- Joins a palletizing robot's shoulder and elbow.
- Datum: shoulder axis; x forward, y left, z along the arm; angles from x towards z.
- Shoulder drive: face y -140, rim 260 mm, twelve M16 and a 12 mm dowel on 220 mm.
- Elbow drive: z 1,000, face y -170, rim 235 mm, twelve M16 and a 12 mm dowel on 190 mm.
- Balancer: eye at radius 225, 190°, centred on y -180; pin 50 mm in the arm; 27 kN at the arm's forward limit. Its 32 mm rod passes 141 mm from the axis at 241°.
- Shoulder buffers: faces at radius 252, y -148 to -8, 60° behind and 140° ahead of the upright arm; contact after 47° and 127°.
- Elbow buffers: two, 40 mm high, below the elbow, centred on y -148; they stop the forearm's 50 mm lug at radius 198 from the elbow's axis, at 231° and 309°.
- Hoses of 45 and 27 mm run through, in two clamps at z 200 and 836, each on two M6 98 mm apart.
- Mastering: a 10 mm reference pin at radius 232, 100°, on face y -8; an M12 gauge cartridge at radius 196, 19° about the elbow's axis, seat y -204.
- Moment: 14,000 N m.
- 300 a year.

The shoulder drive lifts this piece on every cycle, so it is aluminium. Sand cores form a hollow A356 beam with 16 mm walls, and both drive seats are milled.

The beam narrows from 380 mm near the shoulder to 274 mm at the neck. Openings on the outer side admit the hoses and the M16 screws. They leave the neck a channel with a section modulus near 857,000 mm³, so 14,000 N m causes about 16 MPa.

Eight-millimetre recesses centre the drives by their rims. Each dowel enters a radial slot and only fixes the angle.

The balancer's lug is 118 mm long. With the eye 40 mm outside it, 27 kN presses its bore with about 28 MPa at the edge. A trough in the hub lets the rod pass.

A hollow horn with flanks at ±13° meets the shoulder buffers squarely. Two pads joined by a web carry the elbow's buffers.

The model, in CadQuery:

```python
"""Link arm. A2 is the shoulder, A3 the elbow."""

from math import acos, atan2, cos, degrees, dist, radians, sin, tan
import cadquery as cq

LINK_L = 1000
STOCK = 3  # left on a casting where it is machined
LEAD_IN = 0.8
PITCH = {6: 1, 8: 1.25}
CLEAR = {16: 17.5}
SPOT_FACE = (26, STOCK)  # on a casting, under a gauge cartridge
SLOT_PLAY = 3  # a dowel's slot is this much longer than wide


class Holes:
    """kind: drill, ream or tap, blind or through, or slot along X; sink: counterbore (d, depth)"""

    def __init__(self, plane, points, d, depth, kind="drill", sink=None):
        self.plane, self.points, self.d, self.depth = plane, points, d, depth
        self.kind, self.sink = kind, sink


def at_y(y, way=1, x=0, z=0):
    return cq.Plane((x, y, z), (1, 0, 0), (0, way, 0))


def at_z(z, way=1, x=0, y=0):
    return cq.Plane((x, y, z), (1, 0, 0), (0, 0, way))


def shifted(plane, x=0, z=0):
    """The same plane, moved along its own X and Z."""
    return cq.Plane(plane.toWorldCoords((x, 0, z)), plane.xDir, plane.zDir)


def polar(r, angle):
    return r * cos(radians(angle)), r * sin(radians(angle))


def bolt_circle(d, count, start=0):
    return [polar(d / 2, start + 360 * k / count) for k in range(count)]


def pair(pitch):
    return [(-pitch / 2, 0), (pitch / 2, 0)]


def spoke(angle, way=1, x=0, y=0, z=0):
    """A plane through an axis along Y; its X points away from the axis, its Z toward greater angles if way is 1."""
    c, s = polar(1, angle)
    return cq.Plane((x, y, z), (c, 0, s), (-way * s, 0, way * c))


def turned_y(r, angle, y, way=1, x=0, z=0):
    """An upright plane whose X points away from an axis along Y."""
    c, s = polar(1, angle)
    return cq.Plane((x + r * c, y, z + r * s), (c, 0, s), (0, way, 0))


CENTRE = [(0, 0)]
# Outputs of the reducers: diameter, height, bolt circle
MAIN_OUT_D, MAIN_OUT, MAIN_OUT_CIRCLE = 260, 100, 220
A3_OUT_D, A3_OUT, A3_OUT_CIRCLE = 235, 85, 190
OUT_BOLTS = 12
DOWEL_D, DOWEL_L = 12, 30  # ISO 2338


def out_points(circle):
    return bolt_circle(circle, OUT_BOLTS, 180 / OUT_BOLTS)


def dowel_slot(circle, plane):
    """The output's rim centres the link, so its dowel enters a radial slot and only clocks it."""
    return Holes(plane, bolt_circle(circle, 1), DOWEL_D, DOWEL_L / 2 + 1, "slot")


GAUGE_REACH, GAUGE_GAP = 32, 1  # from the cartridge's seat to the tip of its pin at rest, and on to the notch's rim
REFERENCE_SHANK, REFERENCE_HEAD = (10, 9), (16, 6)
GAUGE_SPAN = GAUGE_REACH + GAUGE_GAP + REFERENCE_HEAD[1] - STOCK  # to the face round a reference pin


def reference_hole(plane):
    """The notch of the pin in this hole runs along the plane's X."""
    return Holes(plane, CENTRE, REFERENCE_SHANK[0], STOCK + REFERENCE_SHANK[1] + 1, "ream", (REFERENCE_HEAD[0] + 2, STOCK))


def gauge_tap(seat, wall):
    """The seat is spot-faced to size from the casting's machined faces."""
    return Holes(shifted(seat, z=STOCK), CENTRE, 12, STOCK + wall, "tap through", SPOT_FACE)


TWIN_CLAMP = (114, 30, 60)
TWIN_CLAMP_SCREWS = 98
PILOT = 8  # how deep either reducer's output sits in the arm
A2_SEAT_Y = -40
A2_OUT_Y = A2_SEAT_Y - MAIN_OUT
BUFFER_RADIAL, BUFFER_AXIAL, BUFFER_HEIGHT, BUFFER_SCREWS = 60, 50, 40, pair(28)
OVERRUN = 2
A3_RANGE = (-120, 158)
A2_STOP_R, HORN_HALF, HORN_TOP = 252, 13, -8
A2_GAUGE = (232, 100)
BALANCER_Y = -180
LUG_BORE = 50
LINK_PIN, LINK_PIN_FACE = polar(225, 190), -220
TROUGH_R, TROUGH_ANGLE, TROUGH_W = 120, 241, 46
LINK_PARTING, LINK_OUTER = -275, -345
FOOT_R, HEAD_R = 215, 152
LINK_ROWS = [(40, 190, -214, -340, 26), (420, 165, -202, -349, 38), (800, 138, -183, -365, 36)]
NECK_ROWS = [LINK_ROWS[-1], (850, 137, -180, -365, 31), (900, 142, -178, -361, 24), (950, 149, -176, -355, 16), (LINK_L, HEAD_R, -174, -352, 12)]
LINK_WALL = 16
FOOT_FLOOR, HEAD_FLOOR, HEAD_RING, HEAD_RING_R = -232, -207, -257, 114
A3_SEAT_Y = -85
A3_OUT_Y = A3_SEAT_Y - A3_OUT
FOOT_FACE = at_y(A2_OUT_Y + PILOT)
HEAD_FACE = at_y(A3_OUT_Y + PILOT, z=LINK_L)
A2_OUT_HOLES = Holes(at_y(FOOT_FLOOR, -1), out_points(MAIN_OUT_CIRCLE), CLEAR[16], A2_OUT_Y - FOOT_FLOOR, sink=(31, 9))
A3_OUT_HOLES = Holes(at_y(HEAD_RING, -1, z=LINK_L), out_points(A3_OUT_CIRCLE), CLEAR[16], A3_OUT_Y - HEAD_RING, sink=(31, 4))
A2_DOWEL = dowel_slot(MAIN_OUT_CIRCLE, at_y(A2_OUT_Y))
A3_DOWEL = dowel_slot(A3_OUT_CIRCLE, at_y(A3_OUT_Y, z=LINK_L))
LUG_FACE, LUG_CAP_FACE = at_y(LINK_PIN_FACE, 1, *LINK_PIN), at_y(LINK_OUTER + 7, -1, *LINK_PIN)
LUG_L = LINK_PIN_FACE - (LINK_OUTER + 7)
LUG_TAPS = Holes(LUG_CAP_FACE, bolt_circle(76, 4, 45), 8, 20, "tap")
FOOT_CLAMP_TAPS = Holes(at_y(-254, -1, z=200), pair(TWIN_CLAMP_SCREWS), 6, 16, "tap")
HEAD_CLAMP_TAPS = Holes(at_y(-270, -1, z=836), pair(TWIN_CLAMP_SCREWS), 6, 18, "tap through")  # in a bridge across the neck
A2_REFERENCE = reference_hole(turned_y(*A2_GAUGE, HORN_TOP))
A3_STOP_R, A3_GAUGE_R, A3_LUG_ANGLE, A3_LUG_W, A3_LUG_TOP, A3_BUFFER_Y = 198, 196, 19, 50, -168, -148
A3_BUFFER_TAPS = [
    Holes(
        shifted(spoke(90 + A3_LUG_ANGLE - end - way * OVERRUN, way, y=A3_BUFFER_Y, z=LINK_L), A3_STOP_R, -A3_LUG_W / 2 - BUFFER_HEIGHT),
        BUFFER_SCREWS, 8, 18, "tap",
    )
    for end, way in zip(A3_RANGE, (-1, 1))
]
A3_GAUGE_TAP = gauge_tap(turned_y(A3_GAUGE_R, A3_LUG_ANGLE, A3_LUG_TOP - GAUGE_SPAN, -1, z=LINK_L), 28)
LINK_EYE_TAP = Holes(at_z(LINK_L + HEAD_R + 4, y=LINK_PARTING), CENTRE, 16, 21, "tap through")


def outline(points):
    """A polygon; a third number rounds that corner."""
    sketch = cq.Sketch().polygon([p[:2] for p in [*points, points[0]]])
    for x, y, radius in (p for p in points if len(p) > 2):
        sketch = sketch.reset().vertices(cq.selectors.NearestToPointSelector((x, y, 0))).fillet(radius)
    return sketch.reset()


def teardrop(a, radius_a, b, radius_b):
    """Two circles and their outer tangents."""
    along, spread = degrees(atan2(b[1] - a[1], b[0] - a[0])), degrees(acos((radius_a - radius_b) / dist(a, b)))

    def on(centre, radius, t):
        x, y = polar(radius, along + t)
        return centre[0] + x, centre[1] + y

    a1, a2, a3 = (on(a, radius_a, t) for t in (spread, 180, -spread))
    b1, b2, b3 = (on(b, radius_b, t) for t in (-spread, 0, spread))
    return cq.Sketch().arc(a1, a2, a3).segment(a3, b1).arc(b1, b2, b3).segment(b3, a1).assemble()


def rounded(width, depth, radius):
    sketch = cq.Sketch().rect(width, depth)
    return sketch.vertices().fillet(radius).reset() if radius else sketch


def pad(sketch, plane, amount, taper=0):
    """Extrudes a sketch along a plane's Z."""
    return cq.Workplane(plane).placeSketch(sketch).extrude(amount, taper=taper)


def spin(profile, plane):
    """Revolves a half section (radius, height) about a plane's Z."""
    upright = cq.Plane(plane.origin, plane.xDir, plane.yDir * -1)
    return cq.Workplane(upright).placeSketch(outline(profile)).revolve(360, (0, 0, 0), (0, 1, 0))


def blend(sections):
    """Lofts through sketches, each given with its plane."""
    wires = [face.outerWire().moved(plane.location) for plane, sketch in sections for face in sketch]
    return cq.Workplane(obj=cq.Solid.makeLoft(wires))


def rod(plane, d, length):
    return cq.Workplane(plane).circle(d / 2).extrude(length)


def block(plane, width, depth, height, radius=0):
    return pad(rounded(width, depth, radius), plane, height)


def pilot_hole(holes):
    """Diameter and full depth of the drill that goes ahead of a blind tap or reamer."""
    if holes.kind == "tap":
        return round(holes.d - PITCH[holes.d] + 0.01, 1), holes.depth + 2 * PITCH[holes.d]
    return holes.d - 0.2, holes.depth + 1


def drill(holes):
    """The cutters of a pattern of holes."""
    r, rim = holes.d / 2, holes.sink
    if holes.kind == "slot":
        cutter = cq.Workplane("XY").slot2D(holes.d + SLOT_PLAY, holes.d).extrude(-holes.depth)
    else:
        profile = [(0, 0), (rim[0] / 2, 0), (rim[0] / 2, -rim[1]), (r, -rim[1])] if rim else [(0, 0), (r, 0)]
        profile += [(r, -holes.depth)]
        if holes.kind in ("tap", "ream"):
            core, deep = pilot_hole(holes)
            profile += [(core / 2, -holes.depth), (core / 2, -deep), (0, -deep - 0.3 * core)]
        else:
            profile += [(0, -holes.depth)]
        cutter = spin(profile, at_z(0))
    spots = [holes.plane.location * cq.Location((x, y, 0)) for x, y in holes.points]
    return cq.Workplane("XY").newObject([cutter.val().moved(spot) for spot in spots])


def bore(plane, d, depth):
    """The cutter of a round recess with a lead-in."""
    return spin([(0, 0), (d / 2 + LEAD_IN, 0), (d / 2, -LEAD_IN), (d / 2, -depth), (0, -depth)], plane)


def drafted_side(row, wall=0):
    """Right half of a cast beam's cross-section, widest at its parting."""
    z, half, inner, outer, radius = row
    half, low, high, radius = half - wall, outer + wall, inner - wall, max(radius - wall, 6)
    lean = tan(radians(2))
    return [(half - lean * (LINK_PARTING - low), low, radius), (half, LINK_PARTING), (half - lean * (high - LINK_PARTING), high, radius)]


def link_section(row, wall=0):
    right = drafted_side(row, wall)
    return at_z(row[0]), outline(right + [(-p[0], *p[1:]) for p in right[::-1]])


def link_beam(wall=0):
    lower, neck = (blend([link_section(row, wall) for row in rows]) for rows in (LINK_ROWS, NECK_ROWS))
    return lower.union(neck)


def link_arm_outside():
    link = link_beam()
    side = drafted_side(NECK_ROWS[-1])
    half = outline([(0, side[0][1]), *side, (0, side[-1][1])])
    link = link.union(cq.Workplane(at_z(LINK_L)).placeSketch(half).revolve(180, (0, 0, 0), (0, -1, 0)))
    foot, head = A2_OUT_Y + PILOT + STOCK, A3_OUT_Y + PILOT + STOCK
    link = link.union(spin([(0, LINK_OUTER), (FOOT_R - 4, LINK_OUTER, 16), (FOOT_R, LINK_PARTING), (FOOT_R - 3, -210, 20), (144, -210, 6), (142, foot), (0, foot)], at_y(0)))
    link = link.union(spin([(0, HEAD_FLOOR), (133, HEAD_FLOOR), (131, head), (0, head)], at_y(0, z=LINK_L)))
    # Trough for the counterbalancer's rod, and the lug for its pin
    along = shifted(spoke(TROUGH_ANGLE, y=BALANCER_Y), TROUGH_R, -100)
    trough = (
        cq.Workplane(cq.Plane(along.origin, (0, -1, 0), along.zDir))
        .moveTo(-TROUGH_W / 2, 30)
        .lineTo(-TROUGH_W / 2, TROUGH_W / 2)
        .threePointArc((0, 0), (TROUGH_W / 2, TROUGH_W / 2))
        .lineTo(TROUGH_W / 2, 30)
        .close()
        .extrude(200)
    )
    link = link.cut(trough)
    link = link.union(spin([(0, LINK_OUTER + 4), (60, LINK_OUTER + 4, 14), (64, LINK_PARTING), (62, LINK_PIN_FACE + STOCK, 8), (0, LINK_PIN_FACE + STOCK)], at_y(0, 1, *LINK_PIN)))
    # Horn that meets the A2 buffers, with its flared root
    flank = tan(radians(HORN_HALF))
    horn = outline([(side * (flank * r - 1), r, 6) for side, r in ((-1, 213), (1, 213), (1, 294), (-1, 294))])
    link = link.union(pad(horn, at_y(HORN_TOP, -1), 210, taper=-1))
    link = link.union(blend([(at_y(y, -1, z=A2_STOP_R), rounded(width, depth, 20)) for y, width, depth in ((-140, 96, 78), (-218, 200, 120))]))
    # Abutment of the A3 buffers: a pad for each and a web between them
    for taps in A3_BUFFER_TAPS:
        link = link.union(block(shifted(taps.plane, z=-26), BUFFER_RADIAL + 2, BUFFER_AXIAL + 28, 26, 6).translate((0, -14, 0)))
    web = shifted(A3_BUFFER_TAPS[0].plane, z=-13).origin
    link = link.union(pad(rounded(2 * abs(web.x), 22, 4), at_y(A3_BUFFER_Y + 18, -1, z=web.z), 60, taper=-1.5))
    # Ear for the A3 gauge cartridge
    ear = outline([(-58, -34), (19, -18, 16), (19, 18, 16), (-58, 34)])
    link = link.union(pad(ear, shifted(A3_GAUGE_TAP.plane, z=-A3_GAUGE_TAP.depth), A3_GAUGE_TAP.depth, taper=-2))
    return link.union(spin([(0, -6), (25, -6), (19, 0), (0, 0)], LINK_EYE_TAP.plane))


FOOT_OPENING = ((0, 0), 150, (0, 180), 78)
HEAD_OPENING = ((0, LINK_L), 137, (0, 905), 111)


def link_arm_room():
    room = link_beam(LINK_WALL)
    for opening, r, floor in ((FOOT_OPENING, FOOT_R - 10, FOOT_FLOOR), (HEAD_OPENING, HEAD_R - 8, HEAD_FLOOR)):
        room = room.cut(rod(at_y(floor, z=opening[0][1]), 2 * r, 60))
        room = room.union(pad(teardrop(*opening), at_y(floor, -1), floor - LINK_OUTER + 24))
    room = room.cut(spin([(0, HEAD_RING), (HEAD_RING_R, HEAD_RING, 3), (HEAD_RING_R + 2, HEAD_FLOOR), (0, HEAD_FLOOR)], at_y(0, z=LINK_L)))
    room = room.union(spin([(0, FOOT_FLOOR), (FOOT_R - 24, FOOT_FLOOR, 10), (FOOT_R - 24, LINK_OUTER + 20, 10), (0, LINK_OUTER + 20)], at_y(0)))
    room = room.cut(rod(at_y(LINK_OUTER, 1, *LINK_PIN), 116, 130))
    for z, r, floor, face in ((0, 92, FOOT_FLOOR, FOOT_FACE), (LINK_L, 74, HEAD_RING, HEAD_FACE)):
        top = face.origin.y - 28
        room = room.union(spin([(0, floor), (r, floor), (r - 3, top, 8), (0, top)], at_y(0, z=z)))
    # Seats of the hose clamps run from wall to wall; the lower backs the horn
    room = room.cut(block(at_y(FOOT_CLAMP_TAPS.plane.origin.y, z=244), 2 * FOOT_R, 124, 45))
    room = room.union(blend([(at_y(y, -1, z=A2_STOP_R + 4), rounded(width, depth, 12)) for y, width, depth in ((-120, 46, 34), (-256, 170, 68))]))
    room = room.union(block(at_y(HORN_TOP - 26, -1, z=A2_STOP_R + 4), 46, 34, 100, 12))
    room = room.cut(block(shifted(HEAD_CLAMP_TAPS.plane, z=-HEAD_CLAMP_TAPS.depth), 2 * HEAD_R, TWIN_CLAMP[1] + 4, HEAD_CLAMP_TAPS.depth))
    return room.union(rod(at_y(LINK_OUTER, 1, *LINK_PIN), LUG_BORE - 2 * STOCK, 135))


LINK_TAPS = [FOOT_CLAMP_TAPS, HEAD_CLAMP_TAPS, *A3_BUFFER_TAPS, A3_GAUGE_TAP, LUG_TAPS, LINK_EYE_TAP]

link = link_arm_outside().cut(link_arm_room())
for face, d, height in ((FOOT_FACE, 290, STOCK + 1), (HEAD_FACE, 274, STOCK + 1), (LUG_FACE, 70, 12), (LUG_CAP_FACE, 104, 12)):
    link = link.cut(rod(face, d, height))
for face, d, depth in ((FOOT_FACE, MAIN_OUT_D, PILOT), (HEAD_FACE, A3_OUT_D, PILOT), (LUG_CAP_FACE, LUG_BORE, LUG_L)):
    link = link.cut(bore(face, d, depth))
for holes in (A2_OUT_HOLES, A3_OUT_HOLES, A2_DOWEL, A3_DOWEL, A2_REFERENCE, *LINK_TAPS):
    link = link.cut(drill(holes))

result = link
```
